Design the duct that makes a fan pull its air through the fins of a furnace cooler; 200 are needed a year. Take the cooler's vertical axis, at its underside, as the datum: the cooler is 100 mm across, solid up to z = 10, finned to z = 47 and solid to z = 59, and above it stands a pot of 88.9 mm diameter to z = 173. The fan's face lies at y = −105, centred on x = −7, z = 74.5, with a 76 mm bore and M4 screws on a 71.5 mm square that pass through to nuts beyond. Cooler and pot slide in from the +y side after the duct is fitted, and the cooler runs at about 80 °C.

Air takes the easiest way, so the duct must close round the cooler except at the fins' far side. It is an open box of 1.52 mm galvanised steel, cut by laser, bent four times and deburred.

The base, 108 x 118 mm, covers the fan. Flanges 94 mm deep reach to y = −11, just short of the cooler's axis, so the front half of the fins stays open and air that enters there has to cross them.

The lower flange lies level with the cooler's solid base and the upper one round the pot. Each has a round notch, 103 and 91.9 mm across, that leaves 1.5 mm of gap. As the notches open towards +y, the cell slides in without touching. Some air also sweeps the pot and cools it. This is no small share: at the duct's mouth the sides leave 9.4 mm beside the pot, 1150 mm² in all, against 1470 mm² between the fins. About two fifths of the air goes that way, so don't count on the fan's whole flow for the fins. Here the part as drawn misses the brief. To close the gap, spot-weld an angle of the same sheet to the front edge of each side, from z = 60.5 up to the upper flange, reaching in to 1.5 mm from the pot. The angle at −x needs a notch 10 mm high at z = 110, cut back to x = −48, through which the fan screw behind it is put in and driven. Some 240 mm² then stays open round the pot, a seventh of the whole.

The sides leave 2.5 mm beside the cooler. Fan screws pass through 4.5 mm holes.

The part in CadQuery (millimetres):

```python
"""Shroud. Makes the fan draw its air through the fins and round the pot.

The brief's datum lies at x = 95, y = 240, z = 48.52 here; the axes point the same way.
"""

import cadquery as cq

T, R = 1.52, 1.5                                    # sheet, inside radius of all bends
BEND, SEAM = R + T, 0.5                             # seams leave room for the brake's scatter
DECK_X = 95
CLEAR = {2: 2.2, 3: 3.4, 4: 4.5}
CELL = (DECK_X, 240)
COOLER_D = 100
POT_D = 88.9
FAN_T = 25
FAN_BORE = 76
FAN_AT = (88, 123)
FAN_Y = 110
FAN_SCREWS = [(x, y) for x in (-35.75, 35.75) for y in (-35.75, 35.75)]
SHROUD_Z, SHROUD_W, SHROUD_H, SHROUD_L, SHROUD_GAP = 52, 108, 118, 94, 1.5


def about(centre, points):
    return [(centre[0] + x, centre[1] + y) for x, y in points]


def strip(plane, span, depth, length):
    """Sheet bent up at both ends of its span, and drawn out to both sides of the plane."""
    x = span / 2
    return (
        cq.Workplane(plane)
        .moveTo(-x, depth)
        .lineTo(-x, BEND)
        .tangentArcPoint((BEND, -BEND))
        .lineTo(x - BEND, 0)
        .tangentArcPoint((BEND, BEND))
        .lineTo(x, depth)
        .lineTo(x - T, depth)
        .lineTo(x - T, BEND)
        .tangentArcPoint((-R, -R))
        .lineTo(BEND - x, T)
        .tangentArcPoint((-R, R))
        .lineTo(T - x, depth)
        .close()
        .extrude(length / 2, both=True)
    )


def box(width, height, depth):
    """Sheet with its base on z = 0 and four flanges, two of which lap the edges of the others."""
    body = cq.Workplane("XY")
    for plane, span, base, flange in (("XZ", width, height, height - 2 * (T + SEAM)), ("YZ", height, width, width)):
        flanges = (
            cq.Workplane(plane)
            .center(0, (BEND + depth) / 2)
            .rarray(span - T, 1, 2, 1)
            .rect(T, depth - BEND)
            .extrude(flange / 2, both=True)
        )
        body = body.union(strip(plane, span, depth, base - 2 * BEND)).union(flanges)
    return body


def holes(plane, points, d, depth):
    """Cutters for plain holes into the face that the workplane lies on."""
    return plane.pushPoints(points).circle(d / 2).extrude(-depth)


base = cq.Workplane("XZ", origin=(0, FAN_Y + FAN_T, 0))
shroud = (
    box(SHROUD_W, SHROUD_H, SHROUD_L)
    .rotate((0, 0, 0), (1, 0, 0), -90)
    .translate((CELL[0], FAN_Y + FAN_T, SHROUD_Z + SHROUD_H / 2))
    .cut(holes(base, [FAN_AT], FAN_BORE, T))
    .cut(holes(base, about(FAN_AT, FAN_SCREWS), CLEAR[4], T))
)
for z, d in ((SHROUD_Z + T, COOLER_D), (SHROUD_Z + SHROUD_H, POT_D)):
    shroud = shroud.cut(holes(cq.Workplane("XY", origin=(0, 0, z)), [CELL], d + 2 * SHROUD_GAP, T))

result = shroud
```
